Two panels per machine, 80 a year, close the rear of a 3D printer's frame, which is 1984 mm wide and 1654 mm high, and help to brace it against the gantry drives' lengthwise push of up to 2 x 94 = 188 N. From the middle line and the frame's underside, L-shaped plates with legs 168 mm long and 62 mm wide cover the corners, the hood's skirt begins at 1624 mm, the frame has M5 threads for each panel 48 mm out, at 45 and 1609 mm, and 947 mm out, at 194, 841 and 1458 mm, and a cabinet 600 mm wide, from 510 to 1210 mm up, is screwed through the panels into a post 15 mm off the middle, at 535 and 1185 mm. At 1165 mm up, cables pass in a grommet for a 40 mm hole 56 mm to each side, and on one side in two glands that snap into the cabinet's sheet, with barbs of 21.5 and 13.5 mm, 116 and 146 mm out; a console is screwed to one outer post, 947 mm out, at 1262 and 1458 mm.

A wall that is screwed to the frame at its inner and outer edges works in shear, and thin sheet does that well. I use flat 1.52 mm 5052-H32, cut by laser and powder-coated, at about 6.5 kg a panel.

The outline steps round the corner plates with 1 mm gaps and ends 1 mm under the hood's skirt. The inner edge lies on the middle post, where the cabinet's screws clamp it too.

The gland holes are 22 and 14 mm. They let the barbs through freely, so the glands snap behind the cabinet's sheet and not behind this one.

Both halves have the same holes, and one is the other turned over. That saves a second cutting file and a mix-up in the kit. The gland holes that one half doesn't need lie behind the cabinet, and its spare console hole lies over a post.

The model, in FreeCAD:

```python
"""Rear panel. x runs out from the middle line, and y up from the floor, which lies 90 under the frame's underside."""

import FreeCAD as App
import Part
from FreeCAD import Vector

PANEL = 1.52
CLEAR = {3: 3.4, 4: 4.5, 5: 5.5, 6: 6.6, 8: 9}
BOTH = (-1, 1)


def either_side(*distances):
    return [s * distance for distance in distances for s in BOTH]


def cells(count, grid):
    return [(k - (count - 1) / 2) * grid for k in range(count)]


FRAME_X = 992
BASE_Z, TOP_Z = 90, 1744  # underside of the base, top of the upper beams
GRID = 30
POST = 2 * GRID
INNER_SLOT = POST - GRID / 2
GUSSET_LEG, GUSSET_WIDE, GUSSET_LAP = 168, 62, 8
SEAM = 1
FASCIA_X = FRAME_X - GUSSET_LEG - SEAM
FASCIA_SCREWS = (48, 490, 810)
APRON_Z = (TOP_Z - GUSSET_WIDE, TOP_Z - GRID)  # front and rear: the hood's sides reach down between the corner plates, and are screwed to the upper beams
DOOR_Z = 916
HINGE_LEVELS = (-617, 0, 617)
HINGE_SCREWS = [DOOR_Z + level + v for level in HINGE_LEVELS for v in cells(2, GRID)]
REAR_HOLES = [(FASCIA_SCREWS[0], z) for z in (BASE_Z + INNER_SLOT, TOP_Z - INNER_SLOT)] + [(FRAME_X - INNER_SLOT, HINGE_SCREWS[k]) for k in (0, 3, 5)]
CONSOLE_SCREWS = (HINGE_SCREWS[5] - 196, HINGE_SCREWS[5])
BED_GLANDS = {"Sensor gland": (-146, 305), "Bed gland": (-116, 305)}  # in the cabinet's back, one for each hanging cable
CABINET_Z = 950
CABINET_HOLES = [(x, y) for x in cells(2, GRID) for y in (-325, 325)]
CABLE_HOLE, CABLE_HOLES = 40, [(x, 305) for x in either_side(56)]
BARB_PASS = 2  # where a gland snaps behind two sheets, the first has a wider hole
GLANDS = {"Bed gland": 20, "Sensor gland": 12}  # size


def flat(corners, radius, t, *holes):
    """A flat piece: its outline, rounded at the corners, and holes as (diameter, points)."""
    points = [Vector(x, y, 0) for x, y in corners]
    sheet = Part.Face(Part.makePolygon(points + points[:1])).extrude(Vector(0, 0, t))
    sheet = sheet.makeFillet(radius, [e for e in sheet.Edges if e.BoundBox.ZLength > t / 2])
    return sheet.cut([Part.makeCylinder(d / 2, t + 2, Vector(x, y, -1)) for d, places in holes for x, y in places])


def bed_gland_holes(play):
    return [(GLANDS[name] + play, point) for name, point in BED_GLANDS.items()]


half = [(SEAM / 2, -GUSSET_LAP), (FASCIA_X, -GUSSET_LAP), (FASCIA_X, GUSSET_WIDE + SEAM), (FRAME_X - GUSSET_WIDE - SEAM, GUSSET_WIDE + SEAM)]
half += [(FRAME_X - GUSSET_WIDE - SEAM, GUSSET_LEG + SEAM), (FRAME_X, GUSSET_LEG + SEAM)]
corners = [(x, BASE_Z + v) for x, v in half] + [(x, min(TOP_Z - v, APRON_Z[1] - SEAM)) for x, v in half[::-1]]
cabinet = [(x, CABINET_Z + v) for x, v in CABINET_HOLES if x > 0]
ports = [(d, [(abs(x), CABINET_Z + v)]) for d, (x, v) in ((CABLE_HOLE, CABLE_HOLES[1]), *bed_gland_holes(BARB_PASS))]

result = flat(corners, 2, PANEL, (CLEAR[5], [*REAR_HOLES, *cabinet, (FRAME_X - INNER_SLOT, CONSOLE_SCREWS[0])]), *ports)
Part.show(result)
```
